A robot's cross slide has to stand on edge above a flat beam. This part holds it there and keeps the span from sagging. Datum: robot centre x 0, the slide's mounting plane y 0 (y backward), beam top z 0.

- Beam, 10 thick: M5 screws come up at x 0, ±100, ±200, y 6; 5 mm pins at x ±150, y 6.
- Slide: mounting face x -165 to 227, z 12 to 66. It has M4 threads, 10 deep, at x -138, -38, 62, 187, z 15.5 and 62.5; 4 mm pins at x -123, 172, z 61.
- A cable plug sits on the back: M3 at x -230 and -180, z 39.
- Column covers stand at x ±237. A cable chain runs behind y 22.
- Moving load: 81 N anywhere along the slide, with the columns 474 apart.
- Sag at mid-span: at most 0.02 mm.
- 200 a year.

Depth is what stops sag, so the part is a plain bar on edge: 12 thick, 66 high and 473 long. Taken alone between the columns, it gives 81 x 474³ / (48 x 69,000 x 287,500) = 0.009 mm, under half of what is allowed. The height also backs the slide's whole mounting face.

It is milled from 6061-T6 flat bar. An extrusion would save nothing on a rectangle, and the front and the foot have to be square to each other in any case.

The thickness follows from the foot. An M5 thread in a 12 edge keeps 3.5 of metal on each side, and the threads go 11.5 deep. The slide's eight M4 screws pass through from behind, so an M4x20 gets 8 of thread and the slide comes off with the bar still on the beam. The cable chain has to be unscrewed from the beam first: it leaves only 10 behind the bar, too little to draw out a 20 long screw. Pins set its line. The bar runs out to x -236.5 to carry the plug.

CAD program (build123d, mm):

```python
"""Upright."""

import math
from dataclasses import dataclass
from build123d import *

SIDES = (-1, 1)
UP = (0, 0, 1)
RIGHT = (1, 0, 0)
BACK = (0, 1, 0)
FRONT = (0, -1, 0)
PITCH = {2.5: 0.45, 3: 0.5, 4: 0.7, 5: 0.8, 6: 1, 8: 1.25}
CLEARANCE = {2.5: 2.9, 3: 3.4, 4: 4.5, 5: 5.5, 6: 6.6}
LEAD_IN = 0.3
COLUMN_TOP = 426
BEAM_T = 10
BEAM_TOP = COLUMN_TOP + BEAM_T
UPRIGHT_Y, UPRIGHT_T, UPRIGHT_TOP, UPRIGHT_HALF, UPRIGHT_SCREWS = 454, 12, 502, 236.5, range(-200, 201, 100)
UPRIGHT_DOWELS = (-150, 150)
HOME = 71
MOUNT_Y = 23.5
Y_FRAME = Plane((-165, UPRIGHT_Y, 475), RIGHT, FRONT).location
Z_X = Y_FRAME.position.X + HOME
Y_FIXED = (27, 127, 227, 352)
Y_DOWELS = (42, 337)
DOWEL_Y = 22
ARM_TOP = 588
AXIS_PLUG_SCREWS = [(-25, 0), (25, 0)]
AXIS_PLUGS = [Plane((-205, UPRIGHT_Y + UPRIGHT_T, Y_FRAME.position.Z), RIGHT, BACK).location, Plane((Z_X - 21, 438, ARM_TOP), BACK, UP).location]


@dataclass(frozen=True)
class Holes:
    """Like holes: their mouths, the way in, diameter and depth. A tapped or reamed blind hole is drilled deeper than it is finished."""

    at: list
    along: tuple
    d: float
    depth: float
    kind: str = "drilled"  # or tapped, reamed, milled, bored
    through: bool = False
    sink: float = 0
    counterbore: tuple = (0, 0)
    pilot: float = 0  # depth of a tap's core hole, if it isn't the usual one
    draft: float = 0

    @property
    def core(self):
        return {"tapped": round(self.d - PITCH.get(self.d, 0), 2), "reamed": self.d - 0.2}.get(self.kind, self.d)

    @property
    def drilled(self):
        return self.pilot or self.depth + (0 if self.through else {"tapped": 3 * PITCH.get(self.d, 0), "reamed": 1}.get(self.kind, 0))

    def seats(self, below=0):
        """Where a screw's head, or a pin, sits in each hole."""
        return [Plane(Vector(p) + Vector(self.along) * (self.counterbore[1] + below), z_dir=-Vector(self.along)).location for p in self.at]


def tapped(at, along, m, depth, **more):
    return Holes(at, along, m, depth, "tapped", **more)


def reamed(at, along, d, depth, **more):
    return Holes(at, along, d, depth, "reamed", sink=d + 2 * LEAD_IN, **more)


def plain(at, along, m, wall):
    return Holes(at, along, CLEARANCE[m], wall, through=True)


def revolved(profile):
    """A round solid about Z from its (radius, z) outline."""
    return Solid.revolve(Face(Wire.make_polygon([(r, 0, z) for r, z in profile])), 360, Axis.Z)


def hole_shapes(holes):
    shapes = []
    for h in holes.values():
        r, (wide, head), slant = h.d / 2, h.counterbore, math.tan(math.radians(h.draft))
        mouth = r + slant * (h.depth - head)
        if head:
            side = [(wide / 2 + slant * head, 0), (wide / 2, -head), (mouth, -head)]
        else:
            side = [(h.sink / 2, 0), (mouth, mouth - h.sink / 2)] if h.sink else [(mouth, 0)]
        side.append((r, -h.depth))
        if h.drilled > h.depth:
            side += [(h.core / 2, -h.depth), (h.core / 2, -h.drilled)]
        point = 0 if h.through or h.kind in ("milled", "bored") else h.core / 2 * math.tan(math.radians(31))
        tool = revolved([(0, 0), *side, (0, -h.drilled - point)])
        shapes += [tool.moved(Plane(p, z_dir=-Vector(h.along)).location) for p in h.at]
    return shapes


def drill(holes):
    """Cuts a table of holes from the piece that is being built."""
    if holes:
        add(hole_shapes(holes), mode=Mode.SUBTRACT)


def block(x, y, z, mode=Mode.ADD):
    """Adds a block between limits."""
    add(Solid.make_box(x[1] - x[0], y[1] - y[0], z[1] - z[0], Plane((x[0], y[0], z[0]))), mode=mode)


def plug_screws(axis_plug, piece_at):
    return [tuple(round(v, 3) for v in (axis_plug * Pos(*p)).position - Vector(piece_at)) for p in AXIS_PLUG_SCREWS]


UPRIGHT_HOLES = {
    "beam dowels": reamed([(x, UPRIGHT_T / 2, 0) for x in UPRIGHT_DOWELS], UP, 5, 7.5),
    "module dowels": reamed([(Y_FRAME.position.X + x, 0, Y_FRAME.position.Z - BEAM_TOP + DOWEL_Y) for x in Y_DOWELS], BACK, 4, 6.5),
    "plug screws": tapped(plug_screws(AXIS_PLUGS[0], (0, UPRIGHT_Y, BEAM_TOP)), FRONT, 3, 6.5),
    "beam screws": tapped([(x, UPRIGHT_T / 2, 0) for x in UPRIGHT_SCREWS], UP, 5, 11.5),
    "module screws": plain([(Y_FRAME.position.X + x, UPRIGHT_T, Y_FRAME.position.Z - BEAM_TOP + s * MOUNT_Y) for x in Y_FIXED for s in SIDES], FRONT, 4, UPRIGHT_T),
}

with BuildPart() as upright:
    block((-UPRIGHT_HALF, UPRIGHT_HALF), (0, UPRIGHT_T), (0, UPRIGHT_TOP - BEAM_TOP))
    drill(UPRIGHT_HOLES)

result = upright.part
```
